In a hedge cutter's head a shaft at 1,200 rpm drives two blades in opposite directions, each through its own connecting rod. Your part turns the rod. Two of them sit on each shaft, face to face, and should be the same part.

The shaft is 14.02 mm in diameter. One key, 5 mm wide, stands 2 mm proud of it and serves both. From the shaft's shoulder to the steel plate above there are 15.8 mm for the pair. Each blade moves 18 mm in all. The rod is 5 mm thick with an eye of 38 mm, and runs on the outer side of each eccentric. The blades lie in the middle, so the rods must not drift inward.

A jam can load one rod with 1,330 N at mid-stroke. The head is packed with grease. 600 a year.

A stroke of 18 mm means a bore 9 mm off centre. The journal is 37.94, which leaves 0.06 of running play in the eye. At its thin side 3 mm of steel remains beyond the bore, and 2.5 at the undercut.

The keyway stands square to the throw. Turn the part over and the key stays where it is while the throw points the other way, so one part serves both places.

Each is 7.8 high, and two fit the 15.8. The journal takes 5.3 of that, for the 5 mm rod. A flange of 44 mm, 2.5 thick, keeps the rod from drifting inward. A small undercut at the flange lets the grinding wheel run out.

Steel slides on steel here at 2.4 m/s, so I turn it from 16MnCr5, case-harden it, and grind journal and bore. The bore is 14, a press fit on the shaft.

The model, in CadQuery:

```python
"""Eccentric."""

import math

import cadquery as cq

THROW = 9
CRANK_D = 14
KEY_W = 5
KEY_RISE = 2.3
ECCENTRIC_D, ECCENTRIC_H, ECCENTRIC_FLANGE, ECCENTRIC_FLANGE_T, RUN_PLAY = 38, 7.8, 44, 2.5, 0.06
UNDERCUT, UNDERCUT_DEPTH = 1.5, 0.5

JOURNAL_R, JOURNAL_H = (ECCENTRIC_D - RUN_PLAY) / 2, ECCENTRIC_H - ECCENTRIC_FLANGE_T
UNDERCUT_Z = JOURNAL_H - UNDERCUT / 2
UNDERCUT_HALF = math.sqrt((UNDERCUT / 2) ** 2 - (UNDERCUT / 2 - UNDERCUT_DEPTH) ** 2)  # half its width at the journal's surface
KEY_X = CRANK_D / 2 + KEY_RISE

# Points (radius, z), revolved about z
body = (
    cq.Workplane("XZ")
    .moveTo(0, 0)
    .lineTo(JOURNAL_R - 0.4, 0)
    .lineTo(JOURNAL_R, 0.4)
    .lineTo(JOURNAL_R, UNDERCUT_Z - UNDERCUT_HALF)
    .threePointArc((JOURNAL_R - UNDERCUT_DEPTH, UNDERCUT_Z), (JOURNAL_R, UNDERCUT_Z + UNDERCUT_HALF))
    .lineTo(JOURNAL_R, JOURNAL_H)
    .lineTo(ECCENTRIC_FLANGE / 2, JOURNAL_H)
    .lineTo(ECCENTRIC_FLANGE / 2, ECCENTRIC_H)
    .lineTo(0, ECCENTRIC_H)
    .close()
    .revolve(360, (0, 0), (0, 1))
)

bore = cq.Workplane("XY").center(0, -THROW).circle(CRANK_D / 2).extrude(ECCENTRIC_H)
keyway = cq.Workplane("XY").center(KEY_X / 2, -THROW).rect(KEY_X, KEY_W).extrude(ECCENTRIC_H)

result = body.cut(bore).cut(keyway)
```
